- Top half of a palm-sized quadcopter's housing. Datum: centre of the joint plane, nose to -y, mm.
- Motors: 6 x 15 cans, axes (±22.5, ±22), front faces at z 8.7. Propeller hubs, 2.7 across, turn above them up to the blades at z 15.9.
- Lower half: body 26.8 wide, ends R15.25 about y ±8.7, nose cut at y -18.7; arms 7.4 wide at 47.5° to x. Outboard of each axis its springy loop has a 3.3 wide opening, inner radius 5.05, bar underside z 1.65.
- Screws 1.4 x 5 from below, 10.6 inboard of each axis, tips at z 2.5.
- Flight board: z 0 to 0.8, 3.1 holes round the screws. Switch lever: -x flank, y ±2, z up to 3.1.
- Cell 17 x 26, centred y 2.5, z 3.8 to 10.3, its last 3 toward the tail only 12 wide; 4 thick pad above.
- Bezel: 22.2 diameter, 23.4 flange from y -16.2; two side keys, 22.7 across, z ±3.2.
- Loads: 30 N on the back; 10 N up through one motor.
- 100,000 yearly.

All the motor and screw axes are vertical, so one straight draw from the joint plane can form the whole part. At 100,000 a year that means injection moulding, in ABS with 1 mm walls.

Each can slides up to a shoulder at z 8.7. Four pointed ribs at 5.8 mm across are crushed by the 6 mm can, which grips it despite moulding scatter. Above, a 3.75 mm bore leaves about 0.5 mm round the hub. Windows in the sleeve let air reach the can.

A ramped catch on each collar reaches 5.3 mm radius and overlaps the loop's bar by just over 0.2 mm. The 3 mm screw bosses have 1.1 mm pilots and three crush ribs that hold the flight board in its 3.1 mm holes.

A wall across the cell's front, backed by two webs, stops it in a nose-first crash; side ribs leave 0.5 mm of play. The roof's inside radius of 14.25 mm leaves just under 4 mm for the pad. A half-round rib behind the bezel's flange traps it.

CAD program (build123d, mm):

```python
"""Upper shell."""

import math
from copy import deepcopy
from functools import cache
from build123d import *

POD_X, POD_Y = 22.5, 22  # rotor axes
ARM_ANGLE = 47.5
CORNERS = {"front left": (1, -1), "front right": (-1, -1), "rear right": (-1, 1), "rear left": (1, 1)}
WALL = 1
DRAFT = 1
BODY_R = 15.25
BODY_STRAIGHT = 8.7  # from the middle to the centres of nose and tail
FLANK_X, FLANK_LEAN = 13.4, 4.2
NOSE_Y = -18.7  # front face of the shells
VENT_AT, VENT_D = (-7.7, 8.9), 1.3
PORT_TOP = 3.4
PORT_CORNER = 0.4
PORT_W = 6.5
RIB = 1.1
ARM_HALF, ARM_TOP, ARM_BOTTOM, ARM_L = 3.7, 4.1, 3.5, 20
ARM_BLEND, COLLAR_BLEND = 0.8, 0.35  # into the body and into the pod
COLLAR_R = 4.85
COLLAR_TOP = 4.6
SLEEVE_R, SLEEVE_TOP = 4.22, 9.7
NECK_R, NECK_TOP = 2.94, 13.5
NECK_BORE = 3.75  # leaves the least wall that fills
POD_EDGE, POD_STEP, WINDOW_CORNER = 0.3, 0.2, 0.3  # radii on the pods' shoulders, in their steps and in their windows
SLEEVE_WINDOW_W, SLEEVE_WINDOW_Z = 1.8, 5.3
MOTOR_SEAT = 8.7  # shoulder under the neck
MOTOR_BORE, GUIDE_ANGLES = 6.15, (50, 130, 230, 310)  # takes a 6 mm coreless motor
CRUSH_BORE, CRUSH_W, CRUSH_Z, CRUSH_LEAD = 5.8, 0.5, 1.5, 1  # four pointed ribs are crushed by the can
WIRE_WAY_L = 6.9
WIRE_RIM = 1  # round the wire opening in the lower half's arm
CATCH_W, CATCH_R, CATCH_TOP, CATCH_LAND = 3.1, 5.3, 1.5, 0.4
SCREW_AT = -10.6
SCREW_SEAT = -2.5
PILOT_D = 1.1
PILOT_END = 3.05
BOSS_D = 3
BOSS_END = SCREW_SEAT + 0.95
BOSS_GRIP = 3.3
REST_END = -13.9  # ribs that clamp the flight board
BEZEL_Y = -16.2
BEZEL_R, BEZEL_PLAY = 11.1, 0.1
KEY_X = 11.35
KEY_W = 6.4
BULKHEAD_R = 10.3  # rib behind the flange
BOARD_T = 0.8
CELL_W = 17
CELL_L = 26
CELL_Y = 2.5
CELL_PLAY = 0.5
CELL_TAB, CELL_TAB_W = 3, 12  # the tabs and protection board face the tail, clear of every rib
CELL_RIB_Y, CELL_RIB_Z = (-4, 6), 6
CELL_WEB_X = 4.5  # two webs back the wall that stops the cell's blunt end in a nose-first crash
FOAM_FITTED = 3  # 4 mm foam between flight board and cell, squeezed by a quarter, and by 38 % when the cell swells
CELL_Z = BOARD_T + FOAM_FITTED
HANGING = (Align.CENTER, Align.CENTER, Align.MAX)


def lean(height, angle=DRAFT):
    return abs(height) * math.tan(math.radians(angle))


def pod_angle(corner):
    x, y = CORNERS[corner]
    return math.degrees(math.atan2(y * math.sin(math.radians(ARM_ANGLE)), x * math.cos(math.radians(ARM_ANGLE))))


def pod_place(corner, z=0.0):
    x, y = CORNERS[corner]
    return Location((x * POD_X, y * POD_Y, z), (0, 0, pod_angle(corner)))


PODS = [pod_place(corner) for corner in CORNERS]


def on_pods(feature):
    return [pod * deepcopy(feature) for pod in PODS]


def turned(points, rounded=(), radius=POD_EDGE, steps=()):
    """A ring or plug about z from (r, z) corners; those numbered in rounded get a radius, and those in steps a small one."""
    with BuildPart() as part:
        with BuildSketch(Plane.XZ) as profile:
            Polygon(*points, align=None)
            for corners, r in ((rounded, radius), (steps, POD_STEP)):
                if corners:
                    fillet([profile.vertices().sort_by_distance((*points[k], 0))[0] for k in corners], r)
        revolve(axis=Axis.Z)
    return part.part


def drafted(x, y, z0, z1, radius=0.0, draft=DRAFT):
    """A block over the spans x and y at z0 that narrows toward z1."""
    with BuildPart() as block:
        with BuildSketch(Plane.XY.offset(z0)):
            with Locations((sum(x) / 2, sum(y) / 2)):
                if radius:
                    RectangleRounded(abs(x[1] - x[0]), abs(y[1] - y[0]), radius)
                else:
                    Rectangle(abs(x[1] - x[0]), abs(y[1] - y[0]))
        extrude(amount=abs(z1 - z0), dir=(0, 0, math.copysign(1, z1 - z0)), taper=draft)
    return block.part


def across(width, middle=0.0):
    return (middle - width / 2, middle + width / 2)


def between_flanks(side, inset):
    """The slab between the two flat flanks, on one side of the joint; a room's slab starts beyond the joint."""
    x, start, end = FLANK_X - inset, -0.5 * bool(inset), BODY_R + 2
    corners = [(way * (x - z * lean(1, FLANK_LEAN)), side * z) for way, z in ((1, start), (1, end), (-1, end), (-1, start))]
    with BuildPart() as slab:
        with BuildSketch(Plane.XZ):
            Polygon(*corners[::side], align=None)
        extrude(amount=2 * BODY_R, both=True)
    return slab.part


def back_body(inset=0.0):
    """The round back: a capsule with flat flanks."""
    r = BODY_R - inset
    with BuildPart() as body:
        with BuildSketch():
            SlotCenterToCenter(2 * BODY_STRAIGHT, 2 * r, rotation=90)
            split(bisect_by=Plane.YZ, keep=Keep.BOTTOM)
        revolve(axis=Axis.Y, revolution_arc=180)
        add(between_flanks(1, inset), mode=Mode.INTERSECT)
    return body.part


def arm(side, inset=0.0):
    """Half an oval tube from the rotor axis into the body."""
    height = (ARM_TOP if side > 0 else ARM_BOTTOM) - inset
    with BuildPart() as tube:
        with BuildSketch(Plane.YZ):
            Ellipse(ARM_HALF - inset, height)
            split(bisect_by=Plane.XZ, keep=Keep.BOTTOM if side > 0 else Keep.TOP)
        extrude(amount=-ARM_L)
    return tube.part


def nose_opening(side):
    """The bezel's seat, with the notches for its two keys."""
    with BuildPart() as opening:
        with BuildSketch(Plane.XZ.offset(-BEZEL_Y)):
            Circle(BEZEL_R + BEZEL_PLAY)
            Rectangle(2 * (KEY_X + BEZEL_PLAY), KEY_W + 2 * BEZEL_PLAY)
        extrude(amount=BEZEL_Y - NOSE_Y + 2)
        with BuildSketch(Plane.YZ):
            Polygon((BEZEL_Y + 1, 0), (NOSE_Y - 1, 0), (NOSE_Y - 0.3, side * BODY_R), (BEZEL_Y + 1, side * BODY_R), align=None)
        extrude(amount=BODY_R, both=True, mode=Mode.INTERSECT)
    return opening.part


def bulkhead(side):
    """The half-round rib behind the bezel's flange."""
    y = BEZEL_Y + BEZEL_PLAY
    with BuildPart() as rib:
        add(drafted(across(2 * BODY_R), (y, y + RIB + 0.3), side * BODY_R, -side, draft=0.55))
        with BuildSketch(Plane.XZ.offset(-y)):
            Circle(BULKHEAD_R)
        extrude(amount=2, both=True, mode=Mode.SUBTRACT)
    return rib.part


def notch(x, width, z0, z1, radius, draft=DRAFT):
    """A drafted blade across a wall, from z0 to its end at z1, where its corners are round."""
    with BuildPart() as blade:
        add(drafted(x, across(width), z0, z1, draft=draft))
        fillet(blade.faces().sort_by(Axis.Z)[-1 if z1 > z0 else 0].edges().filter_by(Axis.X), radius)
    return blade.part


def side_port(width, z0, z1):
    return notch((-FLANK_X - 0.8, -FLANK_X + 2.4), width, z0, z1, PORT_CORNER)


def on_oval(p):
    """Whether a point in a pod's frame lies on the arm's skin, off the joint."""
    return abs(math.hypot(p.Y / ARM_HALF, p.Z / (ARM_TOP if p.Z > 0 else ARM_BOTTOM)) - 1) < 0.01 and abs(p.Z) > 0.01


def with_arm(pod, side):
    """A pod with its arm blended into the collar."""
    on_collar = lambda p: on_oval(p) and abs(math.hypot(p.X, p.Y) - COLLAR_R) < 0.15
    with BuildPart() as part:
        add(pod)
        add(arm(side))
        fillet(part.edges().filter_by(lambda edge: on_collar(edge @ 0.5)), COLLAR_BLEND)
    return part.part


def arm_roots(part):
    """The edges where the arms meet the body."""
    def on_root(edge):
        p = edge @ 0.5
        pod = pod_place(next(c for c, (x, y) in CORNERS.items() if x * p.X >= 0 and y * p.Y >= 0))
        q = (pod.inverse() * Pos(p)).position
        return on_oval(q) and q.X < -WIRE_WAY_L - WIRE_RIM - 0.2
    return part.edges().filter_by(on_root)


@cache
def upper_pod():
    """Collar, sleeve with four windows, and neck."""
    with BuildPart() as pod:
        add(turned([(0, 0), (COLLAR_R, 0), (COLLAR_R - lean(COLLAR_TOP), COLLAR_TOP), (SLEEVE_R, COLLAR_TOP), (SLEEVE_R - lean(SLEEVE_TOP - COLLAR_TOP), SLEEVE_TOP),
                    (NECK_R, SLEEVE_TOP), (NECK_R - lean(NECK_TOP - SLEEVE_TOP, 1.7), NECK_TOP), (0, NECK_TOP)], rounded=(2, 4, 6), steps=(3, 5)))
        with PolarLocations(0, 4):
            add(sleeve_window(), mode=Mode.SUBTRACT)
    return pod.part


def sleeve_window():
    with BuildPart() as window:
        add(notch((2, COLLAR_R), SLEEVE_WINDOW_W + 0.3, SLEEVE_TOP + 0.5, SLEEVE_WINDOW_Z, WINDOW_CORNER, draft=2))
        add(turned([(0, 0), (NECK_R + 0.02, 0), (NECK_R + 0.02, NECK_TOP), (0, NECK_TOP)]), mode=Mode.SUBTRACT)
    return window.part


@cache
def catch():
    """The ramped catch on the collar that the lower shell's loop drops over."""
    with BuildPart() as barb:
        add(turned([(COLLAR_R - 0.4, 0), (COLLAR_R + 0.03, 0), (CATCH_R, CATCH_TOP - CATCH_LAND), (CATCH_R, CATCH_TOP), (COLLAR_R - 0.4, CATCH_TOP)]))
        add(drafted((0, 2 * COLLAR_R), across(CATCH_W), -1, 3, draft=0), mode=Mode.INTERSECT)
    return barb.part


@cache
def upper_outside():
    """The upper shell as a solid, as the mould's cavity forms it."""
    with BuildPart() as shell:
        add(back_body())
        split(bisect_by=Plane.XZ.offset(-NOSE_Y), keep=Keep.BOTTOM)
        add(on_pods(with_arm(upper_pod(), 1)))
        fillet(arm_roots(shell.part), ARM_BLEND)
        add(on_pods(catch()))
        with Locations((*VENT_AT, BODY_R)):
            Cylinder(VENT_D / 2, 6, align=HANGING, mode=Mode.SUBTRACT)
    return shell.part


@cache
def upper_pod_room():
    """The motor's seat: four ribs guide the can through the collar, and four crush ribs without draft grip it up to the shoulder."""
    r, top, bore = COLLAR_R - WALL, COLLAR_TOP - WALL, MOTOR_BORE / 2
    with BuildPart() as room:
        add(turned([(0, 0), (r, 0), (r - lean(top), top), (0, top)]))
        add(arm(1, WALL))
        add(drafted((-ARM_L, 0), across(2 * (ARM_HALF - WALL) + 0.02), 0, BOARD_T + 0.1, draft=0.6))
        for angle in GUIDE_ANGLES:
            add(drafted((2, COLLAR_R), across(RIB + 0.2), MOTOR_SEAT + 1, -1, draft=0.6), rotation=(0, 0, angle), mode=Mode.SUBTRACT)
        add(turned([(0, 0), (bore + 0.4, 0), (bore + lean(MOTOR_SEAT - 1, 0.6), 1), (bore, MOTOR_SEAT), (NECK_BORE / 2 + 0.1, MOTOR_SEAT), (NECK_BORE / 2, NECK_TOP + 0.5), (0, NECK_TOP + 0.5)]))
        for angle in GUIDE_ANGLES:
            add(crush_rib(), rotation=(0, 0, angle), mode=Mode.SUBTRACT)
    return room.part


def crush_rib():
    """A pointed rib whose lower end ramps out of the bore."""
    tip, root = CRUSH_BORE / 2, MOTOR_BORE / 2 + 0.15
    with BuildPart() as rib:
        for z, point in ((CRUSH_Z, root - 0.05), (CRUSH_Z + CRUSH_LEAD, tip), (MOTOR_SEAT + 0.5, tip)):
            with BuildSketch(Plane.XY.offset(z)):
                Polygon((point, 0), (point + root - tip, -CRUSH_W / 2), (point + root - tip, CRUSH_W / 2), align=None)
        loft(ruled=True)
    return rib.part


@cache
def upper_room():
    """The hollow under the upper shell, with its ribs left standing, as the mould's core forms it."""
    front, shoulder = CELL_Y - CELL_L / 2 - CELL_PLAY, CELL_Y + CELL_L / 2 - CELL_TAB + CELL_PLAY
    with BuildPart() as room:
        add(back_body(WALL))
        split(bisect_by=Plane.XZ.offset(-NOSE_Y - 0.5), keep=Keep.BOTTOM)
        add(bulkhead(1), mode=Mode.SUBTRACT)
        # The cell's cradle: a wall across its blunt end, ribs along its sides and one behind each shoulder
        add(drafted(across(CELL_W), (front - RIB - 0.1, front + 0.1), BODY_R, CELL_Z, draft=0.6), mode=Mode.SUBTRACT)
        for way in (1, -1):
            add(drafted(across(RIB + 0.2, way * CELL_WEB_X), (BEZEL_Y + RIB, front - 0.4), BODY_R, CELL_RIB_Z, draft=0.6), mode=Mode.SUBTRACT)
            for y in CELL_RIB_Y:
                add(drafted((way * (CELL_W / 2 + CELL_PLAY), way * FLANK_X), across(RIB + 0.2, y), BODY_R - 3, CELL_RIB_Z, draft=0.6), mode=Mode.SUBTRACT)
            add(drafted((way * (CELL_TAB_W / 2 + CELL_PLAY), way * FLANK_X), (shoulder - 0.1, shoulder + RIB + 0.1), BODY_R, CELL_Z + 1, draft=0.6), mode=Mode.SUBTRACT)
        add(on_pods(upper_pod_room()))
        add(nose_opening(1))
        add(side_port(PORT_W, 0, PORT_TOP))
    return room.part


@cache
def upper_fittings():
    """Four screw bosses. The flight board is pressed over their crush ribs until it meets the rest beside each."""
    r, top, taper = BOSS_D / 2, ARM_TOP - WALL + 0.25, lean(PILOT_END - BOSS_END, 0.6) / 2
    with BuildPart() as rib:
        for z, point in ((-1, r - 0.1), (-0.2, BOSS_GRIP / 2), (top - 0.1, BOSS_GRIP / 2)):
            with BuildSketch(Plane.XY.offset(z)):
                Polygon((point, 0), (point - 0.3, CRUSH_W / 2), (point - 0.3, -CRUSH_W / 2), align=None)
        loft(ruled=True)
    with BuildPart() as boss:
        add(drafted((REST_END, SCREW_AT - 1), across(RIB), top, BOARD_T))
        with Locations((SCREW_AT, 0)):
            add(turned([(0, PILOT_END), (PILOT_D / 2 - taper, PILOT_END), (PILOT_D / 2 + taper, BOSS_END + 0.2), (PILOT_D / 2 + 0.2, BOSS_END), (r - 0.25, BOSS_END), (r - 0.03, BOSS_END + 0.3), (r + 0.03, top), (0, top)]))
            with PolarLocations(0, 3):
                add(rib.part)
    return on_pods(boss.part)


with BuildPart() as shell:
    add(upper_outside())
    add(upper_room(), mode=Mode.SUBTRACT)
    add(upper_fittings())

result = shell.part
```
